Four of these support a granite slab with a gauge on it, and set it level. Heights count from the floor of the steel cup in which each one stands.

The cup is 24 mm in diameter and 14 mm deep. An M6 set screw enters from its side at 7.5 mm; it must be able to hold the levelling screw down in the cup. The slab's underside is at 36 mm, and an M16 thread runs up into it from 36.5 to 61.5 mm. A lock nut 8 mm thick is tightened against the thread's lower end.

The slab has to move 3 mm up and down from there, by a spanner in the gap between cup and slab. The cup's floor may be slightly out of square. Allow 300 N on each screw, and vibration from lathes nearby. We build 60 gauges a year, so 240 pieces.

One piece has to stand, turn, be held down and lift. It is turned from free-cutting steel, its hexagon is milled, and it is blackened.

The M16 end reaches 56 mm, which is 19.5 mm into the slab's thread and still 16.5 mm with the slab raised by 3. Below the thread a 13 mm relief, smaller than the thread's root, lets the tool run out and the nut run down.

The foot is 22 mm in diameter, but only its middle 10 mm is flat; the rest rises by 1 mm, so an uneven cup floor doesn't put the load on the rim. Above it a 16 mm neck, 7 mm wide, takes the 6 mm set screw, which overlaps the foot by 3 mm and stops it lifting.

The hexagon starts 1 mm above the cup. It is 19 mm across flats, 19 / cos 30° = 21.9 mm over corners, and so fits within the 22 mm diameter.

The model, in build123d:

```python
"""Levelling screw."""

import functools
import math
from build123d import *

EDGE = 1
LEVEL_L, LEVEL_HEAD_D, LEVEL_SOLE_D, LEVEL_NECK_D, LEVEL_NECK_Z, LEVEL_FLATS, LEVEL_FLATS_Z = 56, 22, 10, 16, (4, 11), 19, (15, 23)


def polar(radius, angle, z=0):
    return Vector(radius * math.cos(math.radians(angle)), radius * math.sin(math.radians(angle)), z)


def outline(plane, points):
    with BuildSketch(plane, mode=Mode.PRIVATE) as sketch:
        Polygon(*points, align=None)
    return sketch.sketch


def prism(plane, points, span, mode=Mode.ADD):
    """Extrudes an outline between two offsets of its plane."""
    extrude(outline(plane.offset(min(span)), points), abs(span[1] - span[0]), dir=plane.z_dir, mode=mode)


def turned(points, mode=Mode.ADD):
    """Revolves an outline of (radius, z) about z."""
    revolve(outline(Plane.XZ, points), Axis.Z, mode=mode)


def hexagon(flats, span, mode=Mode.ADD):
    prism(Plane.XY, [tuple(polar(flats / math.sqrt(3), 60 * k))[:2] for k in range(6)], span, mode)


@functools.cache
def make_levelling_screw():
    """M16, turned with a spanner between cup and slab. The cup's set screw bears on its neck and keeps it in the cup."""
    head, neck, (low, high), (start, shoulder) = LEVEL_HEAD_D / 2, LEVEL_NECK_D / 2, LEVEL_NECK_Z, LEVEL_FLATS_Z
    with BuildPart() as screw:
        turned([(0, 0), (LEVEL_SOLE_D / 2, 0), (head, EDGE), (head, low), (neck, low), (neck, high), (head, high), (head, start), (6.5, start),
                (6.5, shoulder + 4), (8, shoulder + 5.5), (8, LEVEL_L - 1.5), (6.5, LEVEL_L), (0, LEVEL_L)])
        hexagon(LEVEL_FLATS, LEVEL_FLATS_Z)
    return screw.part


result = make_levelling_screw()
```
